The arm that carries the upper centre of a gear measuring machine needs a cover over its spring, sensor and wires. Measure from the centre's upright axis and the arm's flat top. The arm is 158 mm wide, round about the axis at its nose, and runs straight back to a root block that begins at 241 mm and stands 53 mm high. Under the cover are a cap, 70 mm across and 28 mm high on the axis, and a sensor that reaches 60 mm out. Two M5 x 50 screws come up through the arm on its centre line, 66 and 190 mm behind the axis, and stand 10 mm out of it. A bought rocker switch snaps into a 22 x 30 mm cut-out in a 5 mm wall; the operator works it from the left, about 74 mm behind the axis. Expect knocks from hands and work. 40 a year.

A round nose that runs into straight flanks is awkward in folded sheet, and 40 a year won't pay for a die. A sand casting in A356 gives the shape from a simple pattern, with mostly 5 mm walls and 2.5° of draft on the low rim.

The section is 162 mm wide at the rim, 2 to 3 mm past the arm on each side, which hides the mismatch of two castings. Above a 13 mm band the flanks lean in at about 45°, so the rocker faces up toward the operator. The top is 51 mm high and leaves 46 mm inside, over the 28 mm cap. At the back the cover sweeps up to 55 mm, to meet the root block.

Two tapered bosses hang from the roof, tapped M5 12 mm deep from below, so no screw shows. Only the rim, the back end, the rocker's window and the flank round it are milled. The rocker's snaps need a wall of 5 mm, and a sand-cast wall can be about 1 mm out: left as cast, it could let the switch rattle or keep it from latching. So the flank is cast 1.5 mm thicker on the outside round the window, over 30 x 38 mm, and milled there to 5 mm, measured from the inner face. A wall cast 1 mm thin still leaves 0.5 mm to mill. The thicker patch slopes at its lower end, where a square step would hold the pattern in the sand. The cover is painted.

The part in build123d (millimetres):

```python
"""Tailstock cover."""

import math
from build123d import *

POCKET_DRAFT = 2.5
ROOT_R = 3
AXIS_X, AXIS_Y = 295, 315
TAIL_Z = 1225
TAIL_H = 50
TAIL_ROOT_H = 103
TAIL_ROOT_Y = 241
HOOD_W, HOOD_BAND, HOOD_H, HOOD_TOP_W, HOOD_WALL, HOOD_SWEEP = 162, 13, 51, 86, 5, 45
HOOD_END, ROCKER_W, ROCKER_H = TAIL_ROOT_Y - 0.5, 22, 30
ROCKER_PAD_W, ROCKER_PAD_H, ROCKER_STOCK = 30, 38, 1.5  # the flank is cast thicker round the rocker's window
HEADS = {
    "ISO4762": {3: (5.5, 3, 2.5), 4: (7, 4, 3), 5: (8.5, 5, 4), 6: (10, 6, 5), 8: (13, 8, 6), 10: (16, 10, 8), 12: (18, 12, 10), 16: (24, 16, 14)},
    "ISO7380": {3: (5.7, 1.65, 2), 4: (7.6, 2.2, 2.5), 5: (9.5, 2.75, 3), 6: (10.5, 3.3, 4)},
}
CAP, BUTTON = HEADS
RIGHT = (1, 0, 0)
BACK = (0, 1, 0)
UP = (0, 0, 1)
STANDING = (Align.CENTER, Align.CENTER, Align.MIN)
CUT, FLIP = Mode.SUBTRACT, Rot(180, 0, 0)


def facing(point, normal, along=None):
    """A place whose z axis is the normal; on an upright face its y axis points up."""
    along = along or (Vector(UP).cross(Vector(normal)) if normal[0] or normal[1] else RIGHT)
    return Location(Plane(point, x_dir=along, z_dir=normal))


def pair(apart, middle=0):
    return middle - apart / 2, middle + apart / 2


def grid(at, xs, ys, z=0):
    return [at * Pos(x, y, z) for x in xs for y in ys]


SCREW_PLACES = {}


class Screws:
    """Like screws at one joint. Each mouth lies on the tapped face, z toward the head, which bears grip above it in a counterbore sink deep."""

    def __init__(self, d, length, grip, mouths, sink=0, head=CAP):
        self.d, self.length, self.grip, self.mouths, self.sink, self.head = d, length, grip, mouths, sink, head
        self.sink_d = math.ceil(HEADS[head][d][0] + 1)
        places = SCREW_PLACES.setdefault((head, d, length), [])
        self.names = [f"{screw_name(head, d, length)}-{len(places) + k + 1}" for k in range(len(mouths))]
        places += [mouth * Pos(0, 0, grip) for mouth in mouths]


def screw_name(head, d, length):
    return f"{'Cap' if head == CAP else 'Button'} screw M{d}x{length}"


TAIL_ARM_AT = Pos(AXIS_X, AXIS_Y, TAIL_Z)
HOOD_AT = TAIL_ARM_AT * Pos(0, 0, TAIL_H)
HOOD_SWITCH = facing((-(HOOD_W + HOOD_TOP_W) / 4, 74, (HOOD_BAND + HOOD_H) / 2), (-1, 0, 1))
HOOD_BOSSES = (66, 190)
HOOD_SCREWS = Screws(5, 50, 40, [HOOD_AT * Pos(0, y) * FLIP for y in HOOD_BOSSES], 32)


def disc(d, zs, at=(Pos(),), mode=Mode.ADD):
    with Locations(*[place * Pos(0, 0, zs[0]) for place in at]):
        Cylinder(d / 2, zs[1] - zs[0], align=STANDING, mode=mode)


def slab(w, h, zs, r, at=(Pos(),), mode=Mode.ADD):
    """A rectangle with round corners, extruded at each place."""
    with BuildSketch(*[Plane(place * Pos(0, 0, zs[0])) for place in at]) as outline:
        RectangleRounded(w, h, r)
    extrude(outline.sketch, zs[1] - zs[0], mode=mode)


def prism(points, zs, plane=Plane.XY, r=0, mode=Mode.ADD):
    """A polygon, extruded. R rounds every corner; a third number in a point rounds that one."""
    corners = [tuple(p) for p in points] if isinstance(points[0], tuple) else [(p.X, p.Y) for p in points]
    with BuildSketch(plane.offset(zs[0])) as outline:
        Polygon(*[corner[:2] for corner in corners], align=None)
        if r:
            fillet(outline.vertices(), r)
        for u, v, radius in (corner for corner in corners if len(corner) == 3):
            fillet(outline.vertices().sort_by_distance((u, v))[0], radius)
    extrude(outline.sketch, zs[1] - zs[0], dir=plane.z_dir, mode=mode)


def mirrored(half):
    """A whole outline from its right half."""
    return [*half, *((-u, *rest) for u, *rest in half[::-1])]


def seen_from(at, places):
    return [at.inverse() * place for place in places]


def tapped_holes(at, *groups):
    for screws in groups:
        disc(screws.d, (-thread_depth(screws), 0), seen_from(at, screws.mouths), CUT)


def thread_depth(screws):
    return math.ceil(screws.length - screws.grip + screws.d / 4)


def hood_body(inset, stock, mode=Mode.ADD):
    """The cover's bevelled section, swept straight along the arm and round its nose."""
    side, top, shift, slope = HOOD_W / 2 - inset, HOOD_H - inset, 0.4 * inset, math.tan(math.radians(POCKET_DRAFT))
    with BuildSketch(Plane.XZ) as half:
        Polygon((0, -stock), (side + slope * stock, -stock), (side - slope * HOOD_BAND, HOOD_BAND - shift), (HOOD_TOP_W / 2 - shift, top), (0, top), align=None)
        fillet([v for v in half.vertices() if v.X > 0 and v.Y > 0], 10 - inset)
    with BuildPart() as body:
        extrude(half.sketch, HOOD_END + 2 * stock, dir=BACK)
        mirror(about=Plane.YZ)
        revolve(half.sketch, -Axis.Z, 180)
    add(body.part, mode=mode)


def rocker_seat():
    """The milled face round the rocker's window, one wall outside the flank's inner face; its y axis points up the flank."""
    y, shift, slope = HOOD_SWITCH.position.Y, 0.4 * HOOD_WALL, math.tan(math.radians(POCKET_DRAFT))
    foot = Vector(HOOD_WALL + slope * HOOD_BAND - HOOD_W / 2, y, HOOD_BAND - shift)
    head = Vector(shift - HOOD_TOP_W / 2, y, HOOD_H - HOOD_WALL)
    rise = head - foot
    return facing((foot + head) / 2, (-rise.Z, 0, rise.X)) * Pos(0, 0, HOOD_WALL)


def tailstock_cover_casting(stock=0, cored=True):
    top, slope, crest = TAIL_ROOT_H - TAIL_H + 2, math.tan(math.radians(POCKET_DRAFT)), TAIL_ROOT_Y - 6
    end, ledge = HOOD_END + 2 * stock, HOOD_BAND - 2 * ROOT_R - 1
    with BuildPart() as casting:
        prism([(-HOOD_W, -stock), (end, -stock), (end, top), (crest, top), (crest - slope * (top - ledge), ledge, HOOD_SWEEP), (-HOOD_W, ledge)],
              pair(2 * HOOD_W), Plane.YZ)  # the back sweeps up to meet the arm's root block
        hood_body(0, stock)
        fillet(casting.edges().filter_by(lambda edge: edge.is_interior), ROOT_R)
        prism(mirrored([(HOOD_W / 2 + slope * stock, -stock), (HOOD_W / 2 - slope * top, top, 4)]), (-end, HOOD_SWEEP - crest), Plane.XZ, mode=Mode.INTERSECT)
        hood_body(0, stock)
        if cored:
            hood_body(HOOD_WALL, stock, CUT)
            with Locations(*grid(Pos(), [0], HOOD_BOSSES, -stock)):
                Cone(7 - slope * stock, 7 + slope * (HOOD_H - 2), HOOD_H - 2 + stock, align=STANDING)
            roots = casting.edges(Select.LAST).filter_by_position(Axis.Z, *pair(1, HOOD_H - HOOD_WALL))
            fillet(roots, ROOT_R)
        low, high = pair(ROCKER_PAD_H)
        prism([(low - 4, -ROCKER_STOCK), (high, -ROCKER_STOCK), (high, ROCKER_STOCK), (low, ROCKER_STOCK)], pair(ROCKER_PAD_W),
              Plane(rocker_seat() * Location(Plane.YZ)))  # its lower end slopes, so that the pattern draws
    return casting.part


with BuildPart() as cover:
    add(tailstock_cover_casting())
    slab(ROCKER_PAD_W + 4, ROCKER_PAD_H + 8, (0, 2 * ROCKER_STOCK), 4, [rocker_seat()], CUT)  # milled to the wall that the rocker's snaps need
    slab(ROCKER_W, ROCKER_H, pair(16), 1.5, [HOOD_SWITCH], CUT)
    tapped_holes(HOOD_AT, HOOD_SCREWS)

result = cover.part
```
